The front of an outdoor robot's hull, 370 mm wide, has a service hatch that needs a removable, splash-tight cover, 100 a year. The hull's lower front face and its upper face meet at 92.6 degrees in a nose corner; measured from that corner, the lower face runs 232.4 mm to the bottom fold and has a hatch 316 mm wide from 36.4 to 204.4, while the upper face runs 81.6 mm to the deck. M6 threads wait in the lower face at 32.4, 124.4 and 216.4 mm, ±172 from mid-width, with two more at 216.4, ±56, and in the upper face at 15 and 70, ±172; a steel washer at each thread in the lower face holds the cover 1.6 mm off it and takes the screw's force, 2.4 mm foam squeezed to that gap seals round the hatch, and nothing seals the upper face.

Foam seals only if the cover stays straight between its screws. Along the hatch's lower edge there are four screws about 115 mm apart. Along the upper edge there are only two, 344 mm apart, so the cover needs stiffness of its own there. One fold at the nose corner gives it, and the upper leg also reaches the four screws on the upper face, where it lies metal to metal.

I laser-cut it from 2 mm aluminium 5052, which folds well at an inner radius of 2 mm, and powder-coat it. At 100 a year a press tool has no place. The cover is as wide as the hull. Its lower edge stops 5 mm short of the bottom fold, so that it stays on the flat. Twelve 6.6 mm holes leave the screws some play for the fold's tolerance.

CAD program (CadQuery, mm):

```python
"""Nose cover. Shuts the hatch in the chin, the hull's lower front face; its fold keeps it stiff along the gasket's upper edge. The brow is the upper face.

x is forward, y to the left from mid-width, z up from the ground; the hull's nose corner is at x = 426, z = 269.
Places along the chin count from the bottom fold, those along the brow from the nose corner."""

import math
import cadquery as cq

CLEAR = {3: 3.4, 4: 4.5, 5: 5.5, 6: 6.6, 8: 9, 10: 10.5}


def polar(spot, length, angle):
    return (spot[0] + length * math.cos(math.radians(angle)), spot[1] + length * math.sin(math.radians(angle)))


def heading(a, b):
    return math.degrees(math.atan2(b[1] - a[1], b[0] - a[0]))


HULL_W = 370
COVER_T = 2
HULL_TOP = 317
CLEARANCE = 75
HULL_LINE = [(-316, HULL_TOP), (-462, 210), (-462, CLEARANCE), (298, CLEARANCE), (426, 269), (360, HULL_TOP)]
TAIL_SLOPE, TAIL, FLOOR, CHIN, BROW = range(5)
GASKET_GAP = 1.6
COVER_SCREW = 6
TAIL_COLUMNS, NOSE_COLUMNS = (-168, -56, 56, 168), (-172, 172)
COVERED = {TAIL_SLOPE: (6, 171), TAIL: (5, 130), CHIN: (5, 212), BROW: (6, 80)}
COVER_HOLES = {TAIL_SLOPE: [(s, y) for s in (16, 157) for y in TAIL_COLUMNS] + [(87, y) for y in TAIL_COLUMNS[::3]],
               TAIL: [(s, y) for s in (15, 120) for y in TAIL_COLUMNS] + [(67, y) for y in TAIL_COLUMNS[::3]],
               CHIN: [(s, y) for s in (16, 108, 200) for y in NOSE_COLUMNS] + [(16, y) for y in TAIL_COLUMNS[1:3]],  # the two in the middle of the lower edge
               BROW: [(s, y) for s in (15, 70) for y in NOSE_COLUMNS]}


def turns(line):
    """The angle at each corner of a line; positive to the left."""
    return [(heading(b, c) - heading(a, b) + 180) % 360 - 180 for a, b, c in zip(line, line[1:], line[2:])]


def beside(line, gap):
    """The line moved to its right by gap."""
    ways = [heading(a, b) for a, b in zip(line, line[1:])]
    corners = [polar(p, gap / math.cos(math.radians(t / 2)), w + t / 2 - 90) for p, w, t in zip(line[1:], ways, turns(line))]
    return [polar(line[0], gap, ways[0] - 90), *corners, polar(line[-1], gap, ways[-1] - 90)]


def folded(line, t, width):
    """A sheet that lies to the left of line (x, z), bent at an inner radius of one thickness."""
    other = beside(line, -t)
    sheet = cq.Workplane("XZ", origin=(0, width / 2, 0)).polyline([*line, *other[::-1]]).close().extrude(width)
    for near, far, turn in zip(line[1:], other[1:], turns(line)):
        for (x, z), outer in ((near, turn > 0), (far, turn < 0)):
            sheet = sheet.edges("|Y").edges(cq.selectors.NearestToPointSelector((x, 0, z))).fillet(2 * t if outer else t)
    return sheet


def leg(line, k):
    """The plane of one face of a folded sheet: x along it from its corner, y to the right, z outward."""
    a = math.radians(heading(line[k], line[k + 1]))
    return cq.Plane((line[k][0], 0, line[k][1]), (math.cos(a), 0, math.sin(a)), (math.sin(a), 0, -math.cos(a)))


CHIN_WAY, BROW_WAY = (heading(*HULL_LINE[face:face + 2]) for face in (CHIN, BROW))
NOSE_CORNER = polar(HULL_LINE[BROW], -GASKET_GAP / math.sin(math.radians(BROW_WAY - CHIN_WAY)), BROW_WAY)  # the cover lies on the brow, and on a gasket before the chin
NOSE_LINE = beside([polar(polar(HULL_LINE[CHIN], COVERED[CHIN][0], CHIN_WAY), GASKET_GAP, CHIN_WAY - 90), NOSE_CORNER, polar(HULL_LINE[BROW], COVERED[BROW][1], BROW_WAY)], COVER_T)
SKIN = GASKET_GAP + COVER_T

result = folded(NOSE_LINE, COVER_T, HULL_W)
for face in (CHIN, BROW):
    result = result.cut(cq.Workplane(leg(HULL_LINE, face)).pushPoints(COVER_HOLES[face]).circle(CLEAR[COVER_SCREW] / 2).extrude(SKIN))
```
